A sprung lever locks a switch box's door whenever the switch is not fully off. This cam, on the handle's shaft, moves the lever. Angles are seen from the front; switching on turns the shaft 90 degrees anticlockwise.

- Shaft: 20 mm, with flats 13 mm apart, level when off.
- Lever nose: 3 mm radius, 6 mm thick, directly below the shaft at off, pressed upward with a few newtons. The lever's pivot is 91 mm to the right of the shaft's axis and 32 mm below it, so the nose swings slightly to the left as it rises.
- At off, the nose must be held 44 mm from the axis. By 11 degrees it must have risen to within 1 mm of 37 mm, where it then stays to 90. Welded contacts halt the handle at 11 degrees, and the door must then be locked.
- Along the shaft there is 8.3 mm, between a bush and a lock plate.
- In that space a screw with a 16 mm washer turns with the shaft, 24 mm from its axis, 35 degrees above the left-hand horizontal at off.
- The top panel is 28 mm above the axis.
- 1,500 a year, used indoors.

The door may be free only at off, so the cam has a short lobe and a long land. The lobe, 44 mm in radius, spans 12 degrees and lies under the shaft at off. A ramp then falls 7 mm within 9 degrees. At 11 degrees the nose is within 0.5 mm of the 37 mm land, so a handle held there by welded contacts leaves the door locked. The ramp slopes at about 45 degrees, which a lever pressed with a few newtons can climb.

The land covers 85 degrees, enough for the rest of the travel. A full disc of that radius would hit the top panel, 28 mm above the axis. The rest is therefore a boss of 15 mm radius, which also passes the screw's washer with 1 mm to spare.

It is laser-cut from 8 mm S355, tumbled so that the nose slides on a smooth edge, and zinc plated. Eight millimetres fills the gap but for 0.3 mm and overlaps the 6 mm lever on both sides. The bore has flats 13.2 mm apart, so no key is needed.

CAD program (CadQuery, mm):

```python
"""Interlock cam. Its lobe holds the lever clear of the door's lock pin only within 6 degrees of off; welded contacts stop the handle at 11."""

import math

import cadquery as cq

SHAFT_D = 20
FLATS = 13
CAM_HIGH = 44
CAM_LAND = 37
CAM_T = 8


def double_d(d, flats):
    return cq.Sketch().circle(d / 2).rect(d, flats, mode="i")


def polar(r, angle):
    a = math.radians(angle)
    return (r * math.cos(a), r * math.sin(a))


bore = cq.Workplane("XY").placeSketch(double_d(SHAFT_D + 0.2, FLATS + 0.2)).extrude(CAM_T)

cam = (
    cq.Workplane("XY")
    .moveTo(*polar(CAM_HIGH, -92))
    .threePointArc(polar(CAM_HIGH, -86), polar(CAM_HIGH, -80))  # lobe
    .lineTo(*polar(15, -15))
    .threePointArc(polar(15, 79.5), polar(15, 174))  # boss
    .lineTo(*polar(CAM_LAND, 174))
    .threePointArc(polar(CAM_LAND, 216.5), polar(CAM_LAND, 259))  # land
    .close()
    .extrude(CAM_T)
    .cut(bore)
)

result = cam
```
